When an EDM wire leans, its guide and water jet must lean with it. A fork swings them about the main wheel's axle. Origin: that axle's middle; x toward the wire, z up, in millimetres.

- The wheel's head with its washers is 41.2 wide. The axle, 8 in diameter and up to 52 long, must not creep out.
- The wire leaves the wheel downward at x 20.
- The jet's nozzle: flange at z -62, 15 land, feed groove, M14 x 1 thread up to z -50.
- A tie rod from the rear, 10 high with a 7 thick eye, swings the fork ±35° by a 4 mm pin at x 0, z -42.
- A spring pulls at x -6, z -34 with up to 20 N.
- Work may lie 82 under the axle.
- Half of them work upside down. All hoses come from the far side.
- 100 a year, in spray.

A wire leaves its wheel as a tangent. A nozzle 20 mm from the axle, in a part that swings about it, therefore stays on the wire at any lean.

The fork is milled from stainless 304: two cheeks of over 5 mm, joined below by a 12 mm plate for the nozzle. Its front corner stays within √(62² + 34²) = 71 mm of the axle, short of the work at 82 mm.

Two lugs hold the tie rod's pin, which enters through a 6 mm hole in the far cheek. At full swing the rod dips to 42 + 12 x tan 35° + 5 / cos 35° = 57 mm at the plate's rear edge. The plate's top is at 50 mm, so it has a slot.

M5 fluid ports open on both sides, one for the hose and one plugged, so the fork works either way up. Covers screwed to the round cheeks keep the axle in.

The part in CadQuery (millimetres):

```python
"""Guide fork."""

import cadquery as cq

MAIN_R = 20
HUB_W = 16
AXLE_D = 8
TIE_DROP = 42
TIE_EYE = 7
TIE_PIN = 4
SNUG = 0.02
HEAD_W = 40
FORK_W, FORK_DISC, FORK_PLATE, NOZZLE_THREAD, NOZZLE_GROOVE = 52, 56, (-62, -50), 14, (2, 7)
THRUST_WASHER = (8.1, 15, 0.5)
WAVE_FITTED = 0.7
FORK_GAP = (-HEAD_W / 2 - THRUST_WASHER[2], HEAD_W / 2 + WAVE_FITTED)
FORK_BACK = -12
FORK_LUG = 14
TIE_GAP = TIE_EYE + 0.2
FORK_ANCHOR = (-6, FORK_W / 2, -34)
NOZZLE_LAND = 15
PORT_D = 5
COVER_SCREW_D, COVER_SCREW_CIRCLE = 3, 46
ANCHOR_D = 3


def make_guide_fork():
    """Swings about the main wheel's axle, so that guide and jet stay in line with the wire."""
    (foot, floor), radius = FORK_PLATE, FORK_DISC / 2
    thickness = floor - foot

    # disc and foot, with the corners between them rounded
    part = (
        cq.Workplane("XZ")
        .circle(radius)
        .extrude(FORK_W / 2, both=True)
        .union(
            cq.Workplane("XZ")
            .polyline([(FORK_BACK, 0), (FORK_BACK, foot), (34, foot), (34, -30), (24, 0)])
            .close()
            .extrude(FORK_W / 2, both=True)
        )
        .edges("|Y")
        .filter(lambda e: -radius < e.Center().z < -1)
        .fillet(7)
    )

    # gap for the head
    gap = (
        cq.Workplane("XY", origin=(0, sum(FORK_GAP) / 2, floor))
        .rect(80, FORK_GAP[1] - FORK_GAP[0])
        .extrude(FORK_DISC - floor)
    )
    part = part.cut(gap)

    # lugs for the tie, and a slot between them
    lug_y = (TIE_GAP + HUB_W) / 4
    lugs = (
        cq.Workplane("XY", origin=(0, 0, floor))
        .pushPoints([(0, -lug_y), (0, lug_y)])
        .rect(FORK_LUG, (HUB_W - TIE_GAP) / 2)
        .extrude(FORK_LUG / 2 - TIE_DROP - floor)
    )
    slot = (
        cq.Workplane("XY")
        .box(-2 * FORK_BACK, TIE_GAP, thickness)
        .edges("|Z")
        .fillet(3.5)
        .translate((FORK_BACK, 0, (foot + floor) / 2))
    )
    part = part.union(lugs).cut(slot)

    # axle, tie pin and the way in for the pin
    side = cq.Workplane("XZ", origin=(0, FORK_W / 2, 0))
    part = part.copyWorkplane(side).circle(AXLE_D / 2).cutBlind(FORK_W)
    pin = (
        cq.Workplane("XZ")
        .center(0, -TIE_DROP)
        .circle((TIE_PIN - SNUG) / 2)
        .extrude(HUB_W / 2, both=True)
    )
    part = part.cut(pin)
    part = (
        part.copyWorkplane(side)
        .pushPoints([(0, -TIE_DROP)])
        .circle((TIE_PIN + 2) / 2)
        .cutBlind((FORK_W - HUB_W) / 2)
    )

    # nozzle
    under = cq.Workplane("XY", origin=(MAIN_R, 0, foot))
    part = part.copyWorkplane(under).circle(NOZZLE_THREAD / 2).cutBlind(thickness)
    part = part.copyWorkplane(under).circle(NOZZLE_LAND / 2).cutBlind(NOZZLE_GROOVE[1])  # centres the nozzle
    part = (
        part.copyWorkplane(side)
        .pushPoints([(MAIN_R, sum(FORK_PLATE) / 2)])
        .circle(PORT_D / 2)
        .cutBlind(FORK_W)  # a fluid port on each side
    )

    # threads for the cover screws and the spring anchor
    part = (
        part.copyWorkplane(side)
        .polarArray(COVER_SCREW_CIRCLE / 2, 0, 360, 4)
        .circle(COVER_SCREW_D / 2)
        .cutBlind(FORK_W)
    )
    part = (
        part.copyWorkplane(side)
        .pushPoints([(FORK_ANCHOR[0], FORK_ANCHOR[2])])
        .circle(ANCHOR_D / 2)
        .cutBlind((FORK_W - HUB_W) / 2)
    )
    return part


result = make_guide_fork()
```
